The rear wheels of a pallet carrier hang on a beam that rocks about a fixed 60 mm pin, and two of these lugs hold the pin's ends. From the pin's axis, each lug is fixed to the upright side of a steel frame beam that spans 55 to 195 mm above, its corners rounded to 12 mm radius. The lugs face each other with 460 mm between them, and the pin must turn up true in both. With the vehicle laden and braking, one lug takes 40 kN upward, and 8 kN along the pin. We build ten vehicles a year, so 20 lugs.

The two bores must share one axis after welding, and weld shrinkage would spoil bores finished beforehand. So I laser cut the lug from 20 mm S355 with its bore under size, weld the pair on a spacing mandrel, then bore both to 60 mm in one pass. Two holes hold the boring fixture. 110 mm above the pin they end blind against the beam's side, where a plain hole would leave no room for a nut, so both are drilled 6.8 mm and tapped M8 through the plate before the lug is welded on.

The outline is a round eye of 65 mm radius, widening to 220 mm where it ends on the beam, 175 mm above the pin. That laps 108 mm of the flat of the beam's side, which starts 67 mm above the pin, and gives long welds.

Upward load presses on the bore at 40 kN / (60 × 20) = 33 MPa. The thrust along the pin bends the plate over the 67 mm below that flat, where it is 167 mm wide, to 8000 × 67 / (167 × 20² / 6) = 48 MPa, which is what the thickness is for.

The part in build123d (millimetres):

```python
"""Chassis lug."""

from functools import cache
from math import acos, atan2, cos, degrees, dist, radians, sin
from build123d import *

UP = (0, 0, 1)
DECK_Z = 650
DECK_T = 5
PLATE_T = 20
FIXTURE_HOLES = [(-55, 110, 0), (25, 110, 0)]
FIXTURE_DRILL = 6.8  # tapped M8 before welding: the beam then closes these holes from behind
ROCKER_Z = 450
ROCKER_PIN_D = 60


def polar(r, angle):
    return r * cos(radians(angle)), r * sin(radians(angle))


def facing(point, way):
    return Location(Plane(origin=point, z_dir=way))


def eye_plate(plane, left, right, centre, r):
    """A lug from the base line left-right, with flanks tangent to a round end."""
    up = 1 if centre[1] > left[1] else -1
    touch = [Vector(centre) + Vector(polar(r, degrees(atan2(p[1] - centre[1], p[0] - centre[0]) + turn * acos(r / dist(p, centre)))))
             for p, turn in ((left, -up), (right, up))]
    with BuildSketch(plane) as sketch:
        with BuildLine():
            Polyline(touch[0], left, right, touch[1])
            ThreePointArc(touch[1], (centre[0], centre[1] + up * r), touch[0])
        make_face()
    return sketch.sketch


def stud(points, way, d, length, mode=Mode.ADD):
    with Locations(*[facing(p, way) for p in points]):
        Cylinder(d / 2, length, align=(Align.CENTER, Align.CENTER, Align.MIN), mode=mode)


def holes(points, way, d, depth):
    stud(points, way, d, depth, Mode.SUBTRACT)


ORIGIN = [(0, 0, 0)]


@cache
def make_chassis_lug():
    """The two are welded on a spacing mandrel, and then bored in line.
    Drawn lying flat, from the pin's axis: +y is up on the vehicle, and z runs along the pin."""
    top = DECK_Z - DECK_T - 20 - ROCKER_Z
    with BuildPart() as lug:
        extrude(eye_plate(Plane.XY, (-110, top), (110, top), (0, 0), 65), PLATE_T, dir=UP)
        holes(ORIGIN, UP, ROCKER_PIN_D, PLATE_T)
        holes(FIXTURE_HOLES, UP, FIXTURE_DRILL, PLATE_T)
    return lug.part


result = make_chassis_lug()
```
